Design the shaft on which a robot's head turns. Heights are from the underside of the deck that it passes through.

- Two bearings, 25 x 37 x 7: one from -7 to 0, one from -28 to -21. Their inner rings are 28.8 outside.
- A plastic gear, 8 wide, rests at 4.5 and must turn with the shaft.
- The two halves of the head's yoke close on the shaft from opposite sides, against faces 10.5 from the axis. Each has two M3 screws, at 23 and 35.
- Four cables, up to 4 mm thick, pass up the middle and twist by 60 degrees each way.
- Load: head and yoke, 1.8 kg, and a child's push of 20 N at 200 above the deck.
- It goes into its bearings from above and must not lift out.
- One per robot, 3,000 a year.

The cables decide the size: a 15 mm bore gives four of them room to twist, and a 25 mm outside fits the bearings. In such a tube 4 N m gives less than 4 MPa, so aluminium is strong enough, light and quick to turn.

A collar, 28.5 across, rests on the upper bearing. It is just smaller than the inner ring, so it touches nothing that stands still, and its top carries the gear at 4.5. A groove under the lower bearing takes a standard 25 mm circlip, which keeps the shaft from lifting out.

Above the collar two flats, 21 apart, run to the top. They turn the gear and seat both yoke halves, so one milled feature does both jobs and keeps gear and head in line. The wall behind them is 3, enough for six turns of M3 thread. Both ends of the bore are bevelled, to spare the cables.

The model, in OpenSCAD:

```openscad
// Neck shaft. Hollow, for the head's cables; its flats face along y. Here z is from the floor under the robot, and the deck's underside lies at 548.

$fn = 96;
eps = 0.01;

DECK_Z = 548;
NECK_BEARING = [25, 37, 7];  // 6805
NECK_SHAFT_SPAN = [516.5, 591];
NECK_BORE = 15;
NECK_COLLAR = 28.5;
NECK_FLATS = 21;
CIRCLIP_Z = 518.7;
CIRCLIP_GROOVE = 23.9;
CIRCLIP_T = 1.2;
YAW_GEAR_Z = 552.5;
YOKE_SHAFT_SCREWS = [571, 583];

NECK_R = NECK_BEARING[0] / 2;
NECK_PROFILE = [
    [NECK_R - 0.5, NECK_SHAFT_SPAN[0]],
    [NECK_R, NECK_SHAFT_SPAN[0] + 0.5],
    [NECK_R, DECK_Z],
    [NECK_COLLAR / 2, DECK_Z],
    [NECK_COLLAR / 2, YAW_GEAR_Z],
    [NECK_R, YAW_GEAR_Z],
    [NECK_R, NECK_SHAFT_SPAN[1] - 0.5],
    [NECK_R - 0.5, NECK_SHAFT_SPAN[1]]
];

low = NECK_SHAFT_SPAN[0];
high = NECK_SHAFT_SPAN[1];
r = NECK_BORE / 2;

module flat_cut(flat, z0, z1, side = 1) {
    translate([-20, side > 0 ? flat : -flat - 10, z0])
        cube([40, 10, z1 - z0]);
}

module circlip_groove() {
    rotate_extrude()
        translate([CIRCLIP_GROOVE / 2, CIRCLIP_Z - 0.1])
            square([15 - CIRCLIP_GROOVE / 2, CIRCLIP_T + 0.1]);
}

module shaft() {
    difference() {
        rotate_extrude()
            polygon(concat(
                [[r, low + 1], [r + 1, low]],
                NECK_PROFILE,
                [[r + 1, high], [r, high - 1]]
            ));

        circlip_groove();

        for (side = [-1, 1])
            flat_cut(NECK_FLATS / 2, YAW_GEAR_Z, high + eps, side);

        for (z = YOKE_SHAFT_SCREWS)
            translate([0, 0, z])
                rotate([90, 0, 0])
                    cylinder(d = 3, h = 30, center = true);
    }
}

shaft();
```
